A spray tip is held on the nozzle of a crop sprayer by this cap, which the operator must undo by hand, in gloves, without losing the tip's angle. Take the lower end of the nozzle's 19 mm spigot as datum: two opposite lugs, which point along the nozzle's arm, 24 mm across, 36° wide and 3 mm deep at the root, have their upper faces 5.6 mm above it; below it come a rubber gasket 19.7 mm across, 4 mm thick and to be squeezed to 3.5 mm, and an ISO 8169 tip with a 15 x 2 mm flange and a 10 mm body with flats 8 mm apart. On the side toward the arm's root, from 14 mm off the axis outward, the valve's screw cap reaches down to 10.1 mm above the datum, and this cap must turn beneath it. The fan must lie in the plane of the arm that carries the nozzle; two further kinds set it 60° to either side. Pressure of 3.5 bar pushes with up to 100 N, pesticide wets everything, and 4,000 of this kind are needed a year, with 2,000 of each other.

PP resists the chemicals and moulds cheaply. A quarter-turn bayonet is quicker in gloves than a thread, and always stops at the same angle, which the fan needs.

Two grooves let the lugs in. Turning the cap runs its ledges up a ramp that squeezes the gasket, over a 0.2 mm hump and into a flat seat against a stop. The gasket is thus seal and spring at once, and the hump keeps vibration from undoing the cap.

The tip's flange rests on a ledge 5.5 mm below the spigot's end, which leaves the gasket its 3.5 mm. An 8.2 mm slot takes the tip's flats and fixes the fan.

The pockets under the ledges are open through the cap's lower shoulder. Cores from below can then form them, meeting the upper half on faces with 3.2° of draft, and the tool needs no slides. Turning only the slot's core gives the other two kinds from the same mould.

Two wings, about 41 mm across, give the fingers leverage.

The part in build123d (millimetres):

```python
"""Nozzle cap, as it sits when locked. z points up from 27.1 mm above the lower end of the nozzle's spigot; x runs along the arm."""

import math
from build123d import *

ARM_ANGLES = [60 * k for k in range(6)]
SPRAY_ARMS = [0, 3, 4, 5]  # side and front arms
NOZZLE_END = -27.1
SPIGOT_D, BAYONET_D, BAYONET_ARC, BAYONET_Z, BAYONET_H, BAYONET_TURN = 19, 24, 36, -21.5, 3, 90  # two quarter-turn lugs
TIP_FLANGE_D = 15
TIP_FLANGE_T = 2
TIP_D = 10
TIP_FLATS = 8
TIP_GASKET_SQUEEZED = 3.5  # 50 Shore A, and thick enough to be the bayonet's spring
ON_FLOOR = (Align.CENTER, Align.CENTER, Align.MIN)
CUT = Mode.SUBTRACT


def tan(angle):
    return math.tan(math.radians(angle))


def polar(angle, along, across=0):
    c, s = math.cos(math.radians(angle)), math.sin(math.radians(angle))
    return along * c - across * s, along * s + across * c


def figure(points, plane=Plane.XY, radius=0):
    with BuildSketch(plane, mode=Mode.PRIVATE) as sketch:
        Polygon(*points, align=None)
        if radius:
            fillet(sketch.vertices(), radius)
    return sketch.sketch


def round_z(profile, mode=Mode.ADD):
    """Revolves (diameter, z) points."""
    revolve(figure([(d / 2, z) for d, z in profile], Plane.XZ), Axis.Z, mode=mode)


def bar(d, start, end, draft=0, mode=Mode.ADD):
    """A round boss or hole that narrows by its draft toward the end."""
    way = Vector(end) - Vector(start)
    with Locations(Plane(start, z_dir=way)):
        if draft:
            Cone(d / 2, d / 2 - way.length * tan(draft), way.length, align=ON_FLOOR, mode=mode)
        else:
            Cylinder(d / 2, way.length, align=ON_FLOOR, mode=mode)


TIP_GASKET_Z = NOZZLE_END - TIP_GASKET_SQUEEZED
TIP_Z = TIP_GASKET_Z - TIP_FLANGE_T
TIP_CAP_D, TIP_CAP_RIM, TIP_CAP_END, TIP_CAP_WINGS, WING_SHOULDER_Z = 30, -18, -39, 42, -24
TIP_CAP_ROOM = [(0, TIP_CAP_RIM), (SPIGOT_D + 1.6, TIP_CAP_RIM), (SPIGOT_D + 0.65, TIP_CAP_RIM - 0.5), (SPIGOT_D + 0.4, TIP_GASKET_Z),
                (TIP_FLANGE_D + 0.4, TIP_GASKET_Z), (TIP_FLANGE_D + 0.3, TIP_Z), (0, TIP_Z)]
BAYONET_STOP, BAYONET_ROOM_D = -BAYONET_ARC / 2 - 0.5, BAYONET_D + 1.2
SHUT_OFF = 3.2  # draft of the faces along which cavity and core meet
BAYONET_CAM = [(-12, 0), (-1, 0), (-0.4, -0.2), (1, -0.2), (12, 1.2)]  # along the ledge, rise: seat, detent and ramp
FAN_ANGLES = [(90 - ARM_ANGLES[k]) % 180 for k in SPRAY_ARMS]  # of the caps' slots: every fan lies across the line of flight


def bayonet_ways():
    """The two grooves by which the lugs go in."""
    with BuildPart() as part:
        for angle in (0, 180):
            low = BAYONET_Z - BAYONET_H - 1.5
            with BuildSketch(Plane.XY.offset(TIP_CAP_RIM).rotated((0, 0, angle + BAYONET_TURN))):
                Circle(BAYONET_ROOM_D / 2 + 0.25)
                Rectangle(BAYONET_D, BAYONET_D * tan(BAYONET_ARC / 2) + 0.8, align=(Align.MIN, Align.CENTER), mode=Mode.INTERSECT)
            extrude(amount=low - TIP_CAP_RIM, taper=1)
    return part.part


def bayonet_pocket():
    """The room in which a lug turns under its ledge as far as the stop; it is cored through the cap's shoulder."""
    middle = BAYONET_STOP + BAYONET_TURN / 2
    with BuildPart() as part:
        round_z([(SPIGOT_D + 0.7, TIP_CAP_RIM), (BAYONET_ROOM_D, TIP_CAP_RIM), (BAYONET_ROOM_D + 0.5, TIP_CAP_END), (SPIGOT_D - 1, TIP_CAP_END),
                 (SPIGOT_D - 0.7, TIP_GASKET_Z - 0.2)])
        for angle, side in ((BAYONET_STOP, 1), (BAYONET_STOP + BAYONET_TURN, -1)):
            split(bisect_by=Plane((0, 0, BAYONET_Z), z_dir=(*polar(angle, 0, side), -tan(SHUT_OFF))))
        ceiling = [(along, BAYONET_Z + rise) for along, rise in BAYONET_CAM]
        extrude(figure([(-12, TIP_CAP_END), (12, TIP_CAP_END), *reversed(ceiling)], Plane.YZ.rotated((0, 0, middle))), BAYONET_D, mode=Mode.INTERSECT)
    return part.part


def cap_wings(span, low):
    with BuildSketch(Plane.XY.offset(TIP_CAP_RIM), mode=Mode.PRIVATE) as wings:
        SlotOverall(span, 4, rotation=90)
    extrude(wings.sketch, low - TIP_CAP_RIM, taper=SHUT_OFF)


fan_angle = FAN_ANGLES[0]

ways, pocket = bayonet_ways(), bayonet_pocket()
with BuildPart() as part:
    cap_wings(TIP_CAP_WINGS, TIP_CAP_END + 2)
    round_z([(TIP_CAP_D - 1, TIP_CAP_RIM), (TIP_CAP_WINGS + 1, TIP_CAP_RIM), (TIP_CAP_WINGS + 1, WING_SHOULDER_Z)], CUT)
    round_z([(0, TIP_CAP_RIM), (TIP_CAP_D, TIP_CAP_RIM), (TIP_CAP_D - 1, -28), (TIP_CAP_D - 2.5, -32), (18.4, -35.5), (17, TIP_CAP_END), (0, TIP_CAP_END)])
    round_z(TIP_CAP_ROOM, CUT)
    add(ways, mode=CUT)
    with PolarLocations(0, 2):
        add(pocket, mode=CUT)
    bar(13.4, (0, 0, TIP_CAP_END), (0, 0, TIP_Z - 2.8), draft=3, mode=CUT)
    with BuildSketch(Plane.XY.offset(TIP_Z)):
        Circle(TIP_D / 2 + 0.2)
        Rectangle(TIP_FLATS + 0.2, TIP_FLANGE_D, rotation=fan_angle, mode=Mode.INTERSECT)
    extrude(amount=-3, mode=CUT)

result = part.part
```
